- Ten a year, two per robot, one design for both sides.
- Holds a wheel's gearmotor down in an open saddle of a combat robot, and keeps one battery plug from wandering.
- Datum: motor axis, z up; y towards the tub's side wall, whose face is at y 6.
- Gearbox: 10 wide, 12 high, from y 6 to −3. Behind it a can, Ø12 with flats 10 apart, runs to y −18.
- Saddle: top at z 3.4, 22.6 × 12 mm, with M2 threads at x ±8.2, y 0.
- Plug: a joined power pair, 16 × 5.2 × 10.2 high, or a balance plug 5.75 wide. It lies along y and must lift out by fingers.
- Lid: underside at z 19.4.
- Load: a 100 N side knock on the wheel pushes the gearbox towards −y.

The knock is the hard part, because friction under two M2 screws can't be trusted to hold 100 N. So the clamp has a channel for the gearbox, and behind it a lip that follows the round can. The lip covers the gearbox's two upper corners, about 6 mm² together, so 100 N presses on them with some 16 MPa.

The bridge over the gearbox is 3 mm thick. Its feet stop 0.6 mm above the saddle, so the screws squeeze the gearbox and not the saddle.

The plug's place is over the can, where there is height to spare. A trough 16.4 × 6 mm and 4 mm deep reaches inward from the clamp and leaves 6 mm of the power plug standing out to pinch. Slots in its ends pass the leads. It is printed solid in ABS, standing on the end that faces the wall: the bridge then bends along the layers and the trough rises straight up.

The model, in CadQuery:

```python
"""Motor clamp. The origin is on the motor's axis; the wall lies toward +y.

The constants ending in _Y and _Z are measured from the tub's middle and underside, and are shifted to that origin below.
"""

import cadquery as cq

SIDES = (-1, 1)  # the two ends of the clamp or trough
TUB_W = 75
WALL = 2
INNER_Y = TUB_W / 2 - WALL
WHEEL_Z = 21.6
PLAY = 0.3
END_PLAY = 0.1
LEAD_IN = 0.3
M2_CLEAR = 2.4
N20_H = 12
N20_W = 10
N20_GEARBOX_L = 9
SADDLE_L = 22.6
SADDLE_W = 12
SADDLE_Z = 25
CLAMP_TOP, CLAMP_GAP, CLAMP_R, CLAMP_SCREW_X = 3, 0.6, 2, 8.2
SADDLE_Y = INNER_Y - SADDLE_W / 2
CLAMP_Z = WHEEL_Z + N20_H / 2 + CLAMP_TOP
TROUGH_Y, TROUGH_Z, TROUGH_L, TROUGH_W, TROUGH_DEPTH = 18.2, 30, 16.4, 6, 4  # middle and floor of its pocket
TROUGH_WALL, TROUGH_FLOOR, TROUGH_SLOT_W = 1.2, 1.6, 3
ON_BASE = (True, True, False)


def can_outline(play=0):
    """Section of the N20's can, its flats toward x."""
    return cq.Sketch().circle((N20_H + play) / 2).rect(N20_W + play, 2 * N20_H, mode="i")


foot, top = SADDLE_Z + CLAMP_GAP - WHEEL_Z, CLAMP_Z - WHEEL_Z
gearbox_end = SADDLE_W / 2 - N20_GEARBOX_L - END_PLAY
bed, rim = TROUGH_Z - WHEEL_Z, TROUGH_Z + TROUGH_DEPTH - WHEEL_Z
far, near = (TROUGH_Y - SADDLE_Y + end * (TROUGH_L / 2 + TROUGH_WALL) for end in SIDES)

clamp = (
    cq.Workplane("XY", origin=(0, 0, foot))
    .rect(SADDLE_L - 2 * PLAY, SADDLE_W - 2 * PLAY)
    .extrude(top - foot)
    .edges("|Z")
    .fillet(CLAMP_R)
    .faces(">Z")
    .edges()
    .chamfer(LEAD_IN)
)

# The trough reaches inward over the can; its plug stands 6 mm proud, to be pinched and lifted out
trough = (
    cq.Workplane("YZ")
    .polyline([
        (far, bed - TROUGH_FLOOR),
        (near + rim - top, bed - TROUGH_FLOOR),
        (near + rim - top, top),
        (near, rim),
        (far, rim),
    ])
    .close()
    .extrude(TROUGH_W / 2 + TROUGH_WALL, both=True)
)
pocket = cq.Workplane("XY", origin=(0, TROUGH_Y - SADDLE_Y, bed)).box(
    TROUGH_W, TROUGH_L, TROUGH_DEPTH, centered=ON_BASE
)
slot = cq.Workplane("XY", origin=(0, TROUGH_Y - SADDLE_Y, bed + TROUGH_WALL)).box(
    TROUGH_SLOT_W, 2 * TROUGH_L, TROUGH_DEPTH, centered=ON_BASE
)
clamp = clamp.union(trough).cut(pocket).cut(slot)

# The channel bears on the gearbox; behind it a lip follows the can and stops the gearbox's corners
channel = cq.Workplane("XY", origin=(0, gearbox_end, 0)).box(
    N20_W + PLAY, SADDLE_W, N20_H, centered=(True, False, True)
)
can = cq.Workplane("XZ", origin=(0, gearbox_end, 0)).placeSketch(can_outline(PLAY)).extrude(SADDLE_W)
clamp = (
    clamp.cut(channel)
    .cut(can)
    .copyWorkplane(cq.Workplane("XY", origin=(0, 0, top)))
    .pushPoints([(end * CLAMP_SCREW_X, 0) for end in SIDES])
    .hole(M2_CLEAR)
)

result = clamp
```
